A push latch holds a cupboard door shut from inside, and it needs something to sit on. The corner is formed by a partition and, at right angles to it, the rear face of a front post. The post's edge stands out 2 to 7 mm past the partition's face.

The latch's plunger must run 24.5 mm from the partition's face, so that it meets the thick part of the door. The plunger's axis is 6.5 mm above the latch's own foot. The latch is 54 mm long, and its front end lies 11.5 mm forward of the post's rear face. Its flange is 34 mm wide, with two 3.5 mm screws 24 mm apart across it, 18 mm behind the latch's front, entering 13.5 mm.

The latch holds with 10 N, and people press harder than that. There are two in each cabinet: 400 a year.

The plunger's line leaves 24.5 − 6.5 = 18 mm between partition and latch, exactly one thickness of 18 mm plywood. An offcut of the cabinet's own board does it, and its layers keep the screws from splitting it.

The block starts at the post's rear face and runs back 42.5 mm, to the latch's rear end. It is 50 mm high, 8 mm more than the flange on either side. It is glued to the partition over its whole face and to the post where that stands out, so a press on the door pushes along the large glued face.

Two 2.5 mm pilots, 15 mm deep, take the latch's screws. They stop 3 mm short of the partition. The block is sawn and bored in a jig.

The part in OpenSCAD (millimetres):

```openscad
// Catch packing. Glued into the corner of post and partition.
//
// The origin lies on the latch's foot, at its front end and midway between its screws;
// x points to the door, z away from the partition.

$fn = 96;
eps = 0.01;

BOARD = 18;  // plywood
FRAME_T = 22;  // solid frames
PILOT = 2.5;  // drill for 3.5 wood thread
DOOR_T = 22;
LIP = 15;
DOOR_BACK = DOOR_T - LIP;
LATCH_L = 54;  // holder length
LATCH_HOLES = 24;  // screw holes apart, across
LATCH_HX = 18;  // screw holes behind the holder's front
LATCH_OUT = 2.5;  // plunger's tip from the holder's front, door shut
LATCH_STRIKE_H = 1;  // strike plate thickness
LATCH_Y = DOOR_BACK + LATCH_STRIKE_H + LATCH_OUT;
PACKING_W = 50;
PILOT_DEPTH = 15;

difference() {
    translate([-LATCH_L, -PACKING_W / 2, -BOARD])
        cube([LATCH_Y - FRAME_T + LATCH_L, PACKING_W, BOARD]);

    for (y = [-LATCH_HOLES / 2, LATCH_HOLES / 2])
        translate([-LATCH_HX, y, -PILOT_DEPTH])
            cylinder(d = PILOT, h = PILOT_DEPTH + eps);
}
```
